- Protects two motor amplifiers on the right side of a tracked robot, inside the loop of the track.
- Datum: x to the rear from the drive axle, z up from the floor, depth outward from the side plate's face.
- Amplifiers: 68 x 110 mm and 68 x 50 mm, upright, with their middles at x 290 and 385, z 150. With their leads they stand 75 mm deep.
- A cable hole of 54 mm in the plate at x 222, z 208 must be covered too.
- M5 threads in the plate at (324, 239), (244, 87), (425, 87) and (459, 160).
- Room: wheel teeth in front to x 164; wheel rim behind from x 467; roller rail below to z 79; guide lugs above, from z 291 at x 182 down to z 242 at x 466; another track at depth 101.
- No structural load, but mud, water and thrown stones.
- 40 a year.

The free space is a wedge between wheels, rail and sloping track, so the cover follows it: x 182 to 466, z 80 at the bottom, and a top edge that falls from z 264 to 228. It is 87 mm deep, which leaves 84 mm inside over the amplifiers.

Milling this hood from a block would turn nearly all of it into chips, and 40 a year earn no mould. Sintered PA12 needs no tool, and it is tough enough for stones. It is painted afterwards.

Walls and roof are 3 mm. The outer edge is rounded by 8 mm, and the inside steps in near the roof, so that the wall stays thick behind the rounding.

The threads lie about 7 mm inside the outline. Each screw therefore sits at the bottom of a niche, 18 mm wide and open to the front and the side, on a floor 6 mm thick. A short screw clamps this floor straight to the plate, and the thin walls are not squeezed. The cover's whole edge and the undersides of these floors are bedded on the plate in flange sealant, and the screws are set in threadlocker: together they keep the water out, also where it stands in the niches.

The part in FreeCAD (millimetres):

```python
"""Right side cover, mirrored from the left one.

x is the brief's x. y points down, so a height z of the brief lies at y = -z.
The program's z runs outward from the robot's middle plane: the side plate's face, depth 0, is at 187.
"""

import math
import FreeCAD as App
import Part
from FreeCAD import Vector

CLEARANCE = {3: 3.4, 4: 4.5, 5: 5.5, 6: 6.6, 8: 9}
PLATE_U = 187
SIDE_COVER = [(182, 80, 14), (466, 80, 14), (466, 228, 22), (182, 264, 14)]
SIDE_COVER_SCREWS, SIDE_COVER_U = [(324, 239), (244, 87), (425, 87), (459, 160)], 274


def outline(points, inset=0):
    """A closed sketch through corners (x, y, radius), moved inwards by inset."""
    ends = []
    for before, here, after in zip([points[-1], *points], points, [*points[1:], points[0]]):
        corner, radius = Vector(here[0], here[1], 0), here[2]
        back = (Vector(before[0], before[1], 0) - corner).normalize()
        on = (Vector(after[0], after[1], 0) - corner).normalize()
        half = back.getAngle(on) / 2
        reach = radius / math.tan(half)
        inward = (back + on).normalize()
        centre = corner + inward * (radius / math.sin(half))
        scale = (radius - inset) / radius
        ends.append((
            centre + (corner + back * reach - centre) * scale,
            centre - inward * (radius - inset),
            centre + (corner + on * reach - centre) * scale,
        ))
    edges = []
    for (start, middle, end), following in zip(ends, [*ends[1:], ends[0]]):
        edges.append(Part.Arc(start, middle, end).toShape())
        edges.append(Part.LineSegment(end, following[0]).toShape())
    return Part.Face(Part.Wire(edges))


def pad(sketch, z0, z1):
    """Extrudes a sketch from z0 to z1."""
    return sketch.translated(Vector(0, 0, z0)).extrude(Vector(0, 0, z1 - z0))


def cylinders(points, d, z0, z1):
    return [Part.makeCylinder(d / 2, z1 - z0, Vector(x, y, z0)) for x, y in points]


def make_left_side_cover():
    cover = pad(outline(SIDE_COVER), PLATE_U, SIDE_COVER_U)
    rim = [e for e in cover.Edges if e.CenterOfMass.z > SIDE_COVER_U - 0.01]
    cover = cover.makeFillet(8, rim)
    cover = cover.cut(pad(outline(SIDE_COVER, 3), PLATE_U, SIDE_COVER_U - 8))
    cover = cover.cut(pad(outline(SIDE_COVER, 7), PLATE_U, SIDE_COVER_U - 3))

    inside = pad(outline(SIDE_COVER, 2.5), PLATE_U, SIDE_COVER_U)
    niches = [c.common(inside) for c in cylinders(SIDE_COVER_SCREWS, 24, PLATE_U, SIDE_COVER_U - 2)]
    cover = cover.multiFuse(niches).removeSplitter()

    for hole in cylinders(SIDE_COVER_SCREWS, 18, PLATE_U + 6, SIDE_COVER_U):
        cover = cover.cut(hole)
    for hole in cylinders(SIDE_COVER_SCREWS, CLEARANCE[5], PLATE_U, PLATE_U + 6):
        cover = cover.cut(hole)
    return cover.removeSplitter()


def make_right_side_cover():
    return make_left_side_cover().mirror(Vector(0, 0, 0), Vector(0, 1, 0))


result = make_right_side_cover()
Part.show(result)
```
